Between the right-hand wheels of a field robot, moving tools can be reached from the side. A panel under the battery shelf must keep hands and soil out.

The datum is midway between two M5 threads that face down in the shelf's arms, 370 mm apart along the robot.

- The panel's outer face stands 22 mm outboard of the threads.
- Rear tyre: 420 mm in diameter, centre 445 mm behind and 195 mm below the datum, with its outer face 7 mm inboard of the panel.
- Front tyre: the same size, centre 435 mm ahead and 195 mm below. It steers, and swings through the panel's plane. Keep 30 mm clear of its outline seen from the side.
- The ground is 405 mm below; leave at least 150 mm free.
- It must survive knocks and washing. 20 a year.

The threads face down, so the panel needs a level flange at its top: 36 mm wide, with two 5.5 mm holes 22 mm from the outer face. Flange and panel are one piece of 2 mm white polypropylene, cut flat and folded warm. The fold stiffens the top edge over its full 455 mm, and the sheet below springs back from a knock.

The panel hangs 220 mm down and leaves 185 mm to the ground. It stops a hand that comes straight in from the side, but not an arm that reaches under it: the tools plunge to the ground as little as 190 mm inboard of the panel. A longer panel can't cure this, as 150 mm must stay free. Before the robot runs, it needs a sign on this side and a rule that nobody comes within 1 m until the radio stop has been pressed and the tools have sunk: it vents their air, and they come down by their own weight. The stop buttons on the robot can't serve for this, as they are within that 1 m.

So the panel meets the need to keep hands out only in part, and no shape of it within the brief does better: an arm also passes under a panel that leaves just 150 mm. The lead engineer has to choose. Either the sign and the rule are accepted for the gap, or the robot also gets a safety scanner on this side, which does what the radio stop does as soon as somebody comes near. The scanner doesn't depend on people keeping a rule, but it costs far more than the panel, and tall crops may trip it.

The two ends differ because the tyres do. The rear tyre doesn't steer, so that edge runs straight down, 7 mm ahead of the tread, with its lower corner cut off. The front edge slopes back in steps that follow the tyre's round outline, and stays about 40 mm or more away. Mud on a turning tyre then doesn't drag on the panel.

The model, in CadQuery:

```python
"""Right panel.

The origin lies on the panel's outer face, level with the flange's top: 5 mm behind the brief's datum and 22 mm outboard of it.
+x is forward, +y inboard and +z up.
"""

import cadquery as cq

CLEAR = {3: 3.4, 4: 4.5, 5: 5.5, 6: 6.6, 8: 9, 10: 11}
SHELF_X = 5
SHELF_SPAN = 370
SHEET = 2
PANEL_FLANGE = 36
PANEL_SCREW = 22
PANEL_R = 2
PANEL_OUTLINE = [(-223, 0), (-223, -200), (-205, -220), (188, -220), (197, -133), (223, -65), (232, -20), (232, 0)]


def angle(plane, a, b, t, r, width):
    """A sheet bent square: its outer corner on the plane's origin, leg a along the plane's x and leg b down its y."""
    return (
        cq.Workplane(plane)
        .moveTo(a, 0)
        .lineTo(r + t, 0)
        .tangentArcPoint((0, -(r + t)), relative=False)
        .lineTo(0, -b)
        .lineTo(t, -b)
        .lineTo(t, -(r + t))
        .tangentArcPoint((r + t, -t), relative=False)
        .lineTo(a, -t)
        .close()
        .extrude(width)
    )


start, end, bend = PANEL_OUTLINE[0][0], PANEL_OUTLINE[-1][0], PANEL_R + SHEET
flange = angle(cq.Plane.named("YZ", origin=(start, 0, 0)), PANEL_FLANGE, 2 * bend, SHEET, PANEL_R, end - start)
web = cq.Workplane("XZ").polyline([(x, min(z, -bend)) for x, z in PANEL_OUTLINE]).close().extrude(-SHEET)
panel = (
    flange.union(web)
    .faces(">Z")
    .workplane(origin=(SHELF_X, PANEL_SCREW, 0))
    .rarray(SHELF_SPAN, 1, 2, 1)
    .hole(CLEAR[5], SHEET)
)

result = panel
```
